- It keeps four hydraulic hoses on top of a tray along a telescopic boom while they slide lengthwise.
- Tray: a steel channel 13 mm wide and 7 mm high, bent to an outer radius of 2 mm, with its flat side up while the boom is folded. At work the boom turns it over, and the hoses hang under it. Datum: lower edge of its side walls, middle of its width.
- Hoses: 2.5 mm thick, side by side at 2.6 mm pitch, bowing up to 14.3 mm above the datum.
- They must go in sideways with their end fittings already on.
- Only the tray's outer wall is free for fixing. On the other side the boom's tube stands 7.5 mm away.
- Loads: the hoses' own push, a few newtons at most.
- 3,000 a year.

A closed ring would have to be threaded over the fittings, so this hoop is open on one side. It is a flat hook, laser-cut from 1 mm DC01, which gives all ten the same shape without a bending jig.

One leg stands against the tray's outer wall and is soldered along the 5 mm that are flat; above them the wall bends away. The bar is 1.3 mm wide and crosses above the tray at 17 mm. Under it there is room 11.7 mm wide for four hoses that take 3 × 2.6 + 2.5 = 10.3 mm. The underside is at 15.7 mm, 1.4 mm above the highest hose.

On the tube's side the bar turns down by 5 mm and ends 5 mm above the tray. A 2.5 mm hose slips in through that gap. At work, with the tray turned over, the hoses lie on the bar, and the tip stands 3.7 mm proud of it and stops them from wandering out. While the boom is folded, the tip holds only a hose that bows up: one that sinks onto the tray has 2.5 mm to spare under the tip and can slip out. So the hoop as drawn doesn't keep them safely: the tip must reach down 8 mm instead of 5. That leaves a gap of 17 − 8 − 7 = 2 mm, through which a hose can still be pressed in sideways, squeezed by 0.5 mm, but doesn't slip out under its own weight. With the tip as drawn, look that all four lie inside their hoops before the boom is unfolded. The inner corners are rounded, and the pieces are tumbled so that no burr cuts the hoses.

The model, in CadQuery:

```python
"""Hoop. Stands against the outer wall of a tray and reaches over its hoses. Y is up from the datum, Z runs along the tray."""

import cadquery as cq

COVER_T = 1
TRAY_W = 13
HOOP_H = 17
HOOP_W = 1.3

w, bar = TRAY_W / 2, HOOP_W

result = (
    cq.Workplane("XY")
    .workplane(offset=-COVER_T / 2)
    .polyline([
        (-w - bar, 0),
        (-w, 0),
        (-w, HOOP_H - bar),
        (w - bar, HOOP_H - bar),
        (w - bar, HOOP_H - 5),
        (w, HOOP_H - 5),
        (w, HOOP_H),
        (-w - bar, HOOP_H),
    ])
    .close()
    .extrude(COVER_T)
    .edges("|Z").edges(">>Y[-2]").fillet(1)
    .edges("|Z").edges(">Y").fillet(1 + bar)
)
```
